Two cables from a control cabinet plug in from below at the foot of a sheet-steel cable duct, and this part carries their sockets. The duct is 144 mm wide inside with 3 mm corner radii, and its removable cover lies 87 mm from the inside of its back wall. Each socket has a body of 46 x 42 mm, a flange of 72 x 54 mm under the part, and two M4 x 10 screws 62 mm apart on its long axis, through a flange 4 mm thick. The machine's main earth lug, 11 mm wide with an M5 screw, also needs a clean metal seat here. Plugs are pushed in by hand, about 150 N. One goes into each of 60 machines a year.

The sockets go side by side, 70 mm apart, with their long axes from back to front. Their flanges then stand 16 mm apart, and 26 mm of plate remains between the two 48 x 44 mm openings. The earth screw's M5 hole sits just in front of that strip, where a hand reaches it with the cover off.

S235 plate of 5 mm takes the M4 and M5 threads directly, so nobody has to hold nuts inside the duct. The M4 screws reach 6 mm past their flanges and use the full thickness. Laser cutting gives outline, openings and core holes in one pass.

The plate measures 84 x 144 mm with 3 mm corners. It fits the duct for welding on three sides and stays 3 mm clear of the cover.

Plate and duct are painted white after welding, and paint under the earth lug would insulate it. So before painting, a disc of 16 mm round the M5 hole is masked on the upper face, and the hole's thread plugged. This leaves a rim of bare steel 2.5 mm wide round the 11 mm lug, which gets a film of grease against rust once the screw is tight.

The model, in build123d:

```python
"""Socket plate. x runs forward from the outside of the duct's back wall, 1.5 behind its inside; y = 0 is the duct's middle, and z runs up from the plate's underside."""

from functools import cache
from build123d import *

def grid(us, vs):
    return [(u, v) for u in us for v in vs]


def row(count, pitch, middle=0):
    return [middle + (i - (count - 1) / 2) * pitch for i in range(count)]


DUCT_W = 150
DUCT_D = 90
DUCT_T = 1.5
DUCT_R = 3
SOCKET_PLATE_T = 5
SOCKETS = grid((DUCT_D / 2,), row(2, 70))
SOCKET_SCREWS = grid(row(2, 62), (0,))
EARTH_AT = (74, 0)
ORIGIN = ((0, 0),)
CUT = Mode.SUBTRACT


def spot(axis, h, u=0, v=0):
    return Vector({"x": (h, u, v), "y": (u, h, v), "z": (u, v, h)}[axis])


def across(axis, h):
    return Plane(spot(axis, h), x_dir=spot(axis, 0, 1, 0), z_dir=spot(axis, -1 if axis == "y" else 1))


def span(size, middle=0):
    return (middle - size / 2, middle + size / 2)


def rod(axis, d, ends, at=ORIGIN, mode=Mode.ADD):
    with Locations(*[across(axis, sum(ends) / 2).location * Pos(u, v) for u, v in at]):
        Cylinder(d / 2, abs(ends[1] - ends[0]), mode=mode)


def bore(axis, d, ends, at=ORIGIN):
    rod(axis, d, ends, at, CUT)


def pull(sketch, axis, ends, mode=Mode.ADD):
    extrude(across(axis, ends[0]) * sketch, amount=abs(ends[1] - ends[0]), dir=spot(axis, ends[1] - ends[0]).normalized(), mode=mode)


def polygon(points, radius=0):
    with BuildSketch() as sketch:
        Polygon(*points, align=None)
        if radius:
            fillet(sketch.vertices(), radius)
    return sketch.sketch


def rectangle(us, vs, radius=0):
    return polygon([(us[0], vs[0]), (us[1], vs[0]), (us[1], vs[1]), (us[0], vs[1])], radius)


def shifted(points, by):
    return [(u + by[0], v + by[1]) for u, v in points]


@cache
def make_socket_plate():
    with BuildPart() as plate:
        pull(rectangle((DUCT_T, DUCT_D - 3 * DUCT_T), span(DUCT_W - 4 * DUCT_T), DUCT_R), "z", (0, SOCKET_PLATE_T))
        for x, y in SOCKETS:
            pull(rectangle(span(48, x), span(44, y), 3), "z", (0, SOCKET_PLATE_T), CUT)
            bore("z", 4, (0, SOCKET_PLATE_T), shifted(SOCKET_SCREWS, (x, y)))
        bore("z", 5, (0, SOCKET_PLATE_T), [EARTH_AT])  # on the upper face, a disc of 16 round it stays free of paint
    return plate.part


result = make_socket_plate()
```
